A drone's left aileron servo has to come out through the underside of the wing together with its cover. The servo is a standard one: 40.4 × 20 mm body, ear holes on 49.5 × 10 mm for 2.9 mm tapping screws. It lies on its side, with its shaft parallel to the wing's span. Its arm is 3 mm thick and 19 mm long, swings 20 degrees each way and must reach out below the wing; the rod pulls on it with up to 168 N. Inside the skin is a plywood frame with an opening of 60 × 58 mm, which takes four 2.9 mm screws on 72 × 68 mm. The skin's own opening is 83 × 79 mm. 100 a year.

If the cover carries the servo, four screws free both from the wing, and with rod and lead undone a crew can change them as one unit. I sinter the part in PA12, because the plate and its two posts then come out in one piece without a mould.

The plate is 82 × 78 × 1.6 mm with 5 mm corners and leaves half a millimetre to the skin all round. The posts are 8.6 × 10 mm and 20 mm tall, as high as the servo lying on its side. They stand 41.3 mm apart, so the 40.4 mm body drops between them, and together they measure 58.5 mm over the outside and pass the 60 mm frame. Pilot holes of 2.2 mm in the posts take the ear screws.

The arm comes out through a slot of 22 × 5 mm. Where it crosses the plate it sweeps about 17 mm.

The model, in build123d:

```python
"""Left servo hatch."""

import functools
import math
from build123d import *

GLUE = 0.1  # bond line
PILOT = {2.2: 1.7, 2.9: 2.2}  # holes for self-tapping screws
CLEAR = {2.2: 2.5, 2.9: 3.3, 3: 3.4, 4: 4.5, 5: 5.5, 6: 6.6}  # clearance holes
WING_FOIL = [(10.8, 0, 84), (-5.9, 6.6, 15), (5.4, 16, 40), (14.6, 18.9, 106), (29.8, 19.5, 224), (54, 15.8, 406)]
JOINT_Y, JOINT_GAP = 630, 0.3
PANEL = ((JOINT_Y + JOINT_GAP, -145, 315), (1520, -118, 255))
AILERON = (790, 680, 10.2, 4.5)  # start, length, inside radius of the nose, cove
AILERON_LINK = (85, 70)
SERVO_HATCH = (82, 78, 1.6)
SERVO_HATCH_Y = 50
STANDARD_SERVO = (40.4, 20, 36.7, 10.1)
EAR_HOLES = (49.5, 10)
EAR_Z = -10
ARM_T = 3
LINK_PLANE = 8
BALL_W = 5


def sin(angle):
    return math.sin(math.radians(angle))


def station(panel, y):
    share = (y - panel[0][0]) / (panel[1][0] - panel[0][0])
    return tuple(a + (b - a) * share for a, b in zip(*panel))


def hinge_frame(foil, panel, surface):
    """The hinge axis as y from the surface's inner end, with x aft along the middle of the trailing wedge; and that wedge's half angle."""
    lower, upper = (Vector(u - 100, 0, v) for u, v, _ in (foil[0], foil[-1]))
    start, end = (Vector(nose + chord, y, 0) for y, nose, chord in (station(panel, surface[0]), panel[1]))
    along = (end - start).normalized()
    lower, upper = ((way - along * way.dot(along)).normalized() for way in (lower, upper))
    half, ahead = lower.get_angle(upper) / 2, (lower + upper).normalized()
    return Plane(origin=start + ahead * (surface[2] / sin(half)), x_dir=-ahead, z_dir=along.cross(ahead)).location, half


AILERON_HINGE, AILERON_WEDGE = hinge_frame(WING_FOIL, PANEL, AILERON)
SERVO_BAY = AILERON_HINGE * Rot(0, -AILERON_WEDGE, 0) * Pos(-AILERON_LINK[0] + STANDARD_SERVO[3] - STANDARD_SERVO[0] / 2, SERVO_HATCH_Y, GLUE - AILERON[2])


def servo_hatch_holes():
    return [(i * (SERVO_HATCH[0] / 2 - 5), j * (SERVO_HATCH[1] / 2 - 5)) for i in (-1, 1) for j in (-1, 1)]


AILERON_SERVO = SERVO_BAY * Pos(STANDARD_SERVO[0] / 2 - STANDARD_SERVO[3], AILERON_LINK[1] - SERVO_HATCH_Y - LINK_PLANE, AILERON[2] - GLUE) * Rot(-90, 0, 180)


def ear_holes():
    return [(STANDARD_SERVO[0] / 2 - STANDARD_SERVO[3] + i * EAR_HOLES[0] / 2, j * EAR_HOLES[1] / 2, EAR_Z) for i in (-1, 1) for j in (-1, 1)]


@functools.cache
def make_right_servo_hatch():
    """Carries the aileron servo on two posts"""
    servo = SERVO_BAY.inverse() * AILERON_SERVO
    with BuildPart() as hatch:
        with BuildSketch():
            RectangleRounded(*SERVO_HATCH[:2], 5)
            with Locations(*servo_hatch_holes()):
                Circle(CLEAR[2.9] / 2, mode=Mode.SUBTRACT)
            with Locations((servo.position.X, servo.position.Y + LINK_PLANE - (BALL_W + ARM_T) / 2)):
                RectangleRounded(22, ARM_T + 2, 1.5, mode=Mode.SUBTRACT)  # the arm swings here
        extrude(amount=-SERVO_HATCH[2])
        with Locations(*[(way * (EAR_HOLES[0] / 2 + 0.2), servo.position.Y + EAR_Z, 0) for way in (-1, 1)]):
            Box(8.6, 10, STANDARD_SERVO[1], align=(Align.CENTER, Align.MAX, Align.MIN))
        with Locations(*[servo * Pos(*p) for p in ear_holes()]):
            Hole(PILOT[2.9] / 2, 10)
    return hatch.part


part = make_right_servo_hatch()

with BuildPart() as other:
    add(part)
    mirror(about=Plane.XZ, mode=Mode.REPLACE)

result = other.part
```
